Two of these parts, 11.3 mm each side of the middle, hang a flat lithium cell under a rover's circuit board. The board is 85 mm long and 1.6 mm thick; all heights are below its underside. The cell is 34 mm wide lengthwise and 5 mm thick, weighs 18 g, and lies across both parts. Its middle is 40 mm behind the board's front edge and its underside 9.5 mm down. A socket reaches 3.3 mm down over it, which a swollen cell must not touch. A crossbeam, 3 mm thick, passes through 37 mm behind the front edge, with its top 9.6 mm down. At the front, a turning plate sweeps 1.5 mm in under the board's edge, its top 7 mm down. On top of the board, a strip of ports takes plugs from behind, over the rear edge. They lie on the board, 2.5 mm high and 14 mm long; the outermost on each side, a servo's, spans 10.2 to 17.8 mm from the middle. Staff fit these parts and the cell by hand, with the board out of the rover; 4,000 parts a year.

The rail has to go on by hand, so a hook takes the board's front edge, which it overlaps by 0.7 mm, and the rear swings in until a plain stop stands behind the rear edge. This is done with the board upside down, where rails and cell lie in place until the crossbeam snaps onto the board's sides and carries them. The rail is of ABS, injection moulded, which is tough and shrinks little. All its shape lies in one plane, 3 mm thick, so a mould of two halves opens across it and even the hook needs no slide.

The stop's leg is 2.6 mm thick and about 9.5 mm long up to the board. If rail and board come out 0.2 mm too tight, it gives way at a strain of 1.5 × 2.6 × 0.2 / 9.5² = 0.9%, which ABS stands.

Hooks at the rear too would block the two servo ports: they would stand 2.7 mm above the board, 9.8 to 12.8 mm from its middle, and so 2.6 mm into the way of each servo plug. The stop ends 0.2 mm below the board's top, and the plugs pass over it. It needn't hold the rail up: the cell's middle lies 3 mm behind the crossbeam, so the rail rests on the beam and bears up against the board 22 mm ahead of it. The beam's hooks and the notch have 0.25 mm of play in all, which lets the rear end sink by 0.25 × 70 / 22 = 0.8 mm. Of its 1.4 mm beside the board's edge, the stop then keeps 0.6 mm.

The cell lies on a 5 mm deep bar between guides 35 mm apart. Lips 1.5 mm wide stand 0.5 mm above it. They end 4 mm below the board, 0.7 mm lower than the socket, and hold the cell's edges down if it swells. But the cell is a soft pouch and bulges most in its middle, which no lip holds: bare, it would touch the socket there once it had risen by 4.5 − 3.3 = 1.2 mm, as a gassing cell can. So a sheet of glass-fibre board, 0.3 mm thick and as large as the cell, slides in on top of it, under the lips, with 0.2 mm to spare. It bends with the bulge and meets the socket after 0.9 mm, but keeps it off the pouch.

A notch 2.5 mm deep in the lower edge halves the rail over the crossbeam. Toward the front the rail rises to an arm only 4.5 mm below the board, which clears the turning plate by 2.5 mm.

The model, in build123d:

```python
"""Holder rail, drawn from the side: x points to the rear and y up. The board's front edge is at x = -38 and its underside at y = 109."""

from build123d import *

SNUG = 0.15
DECK_Z = 79
STANDOFF_L = 30
BOARD_T = 1.6
BOARD_Y = (-38, 47)
BOARD_Z = DECK_Z + STANDOFF_L
CELL = (50, 34, 5)
CELL_Y = 2
CELL_Z = 99.5
CLIP_T, CLIP_LEG, CLIP_BARB, CLIP_HEAD, CLIP_PLAY = 3, 2.6, 0.7, 2.6, 0.1
RAIL_BOTTOM = 94.5
RAIL_FRONT = -23
RAIL_ARM = (104.5, 107.5)
PLUG_GAP = 0.2  # from the rear stop up to the board's top, over which the plugs slide in
CELL_PLAY, CELL_LIP = 0.5, 1.5  # guides of the cell; under the lips, the play also takes a glass-fibre sheet, 0.3 thick
BEAM_Y = -1


def outline(*corners):
    """A face through corners (x, y) or (x, y, radius)."""
    with BuildSketch(mode=Mode.PRIVATE) as face:
        points = [c[:2] for c in corners]
        area = sum(a[0] * b[1] - b[0] * a[1] for a, b in zip(points, points[1:] + points[:1]))
        Polygon(*(points if area > 0 else points[::-1]), align=None)
        for corner in corners:
            if len(corner) > 2 and corner[2]:
                fillet(face.vertices().sort_by_distance((*corner[:2], 0))[0], corner[2])
    return face.sketch


def hook(edge, way):
    """Corners of a hook over the board's edge, from its outer side round to its inner side."""
    inner, top = edge + way * CLIP_PLAY, BOARD_Z + BOARD_T + CLIP_PLAY
    barb = edge - way * CLIP_BARB
    return [(inner + way * CLIP_LEG, top + CLIP_HEAD, 1.5), (inner + way * 0.3, top + CLIP_HEAD, 0.8), (barb, top + 0.6), (barb, top), (inner, top)]


front, rear = BOARD_Y
reach, stop = CLIP_PLAY + CLIP_LEG, BOARD_Z + BOARD_T - PLUG_GAP
near, far, lip = CELL_Y - CELL[1] / 2 - CELL_PLAY, CELL_Y + CELL[1] / 2 + CELL_PLAY, CELL_Z + CELL[2] + CELL_PLAY
with BuildPart() as rail:
    with BuildSketch():
        add(outline((front - reach, RAIL_ARM[0], 4), *hook(front, -1), (front - CLIP_PLAY, RAIL_ARM[1], 1), (RAIL_FRONT, RAIL_ARM[1]), (RAIL_FRONT, BOARD_Z),
                    (near + CELL_LIP, BOARD_Z), (near + CELL_LIP, lip), (near, lip), (near, CELL_Z), (far, CELL_Z), (far, lip), (far - CELL_LIP, lip), (far - CELL_LIP, BOARD_Z),
                    (far + CLIP_T, BOARD_Z), (far + CLIP_T, CELL_Z, 1.5), (rear + CLIP_PLAY, CELL_Z, 5), (rear + CLIP_PLAY, stop, 0.3), (rear + reach, stop, 1.5), (rear + reach, RAIL_BOTTOM, 9),
                    (RAIL_FRONT, RAIL_BOTTOM, 4), (RAIL_FRONT, RAIL_ARM[0], 1.5)))
        with Locations((BEAM_Y, RAIL_BOTTOM)):
            Rectangle(CLIP_T + SNUG, CELL_Z - RAIL_BOTTOM, mode=Mode.SUBTRACT)
    extrude(amount=CLIP_T / 2, both=True)

result = rail.part
```
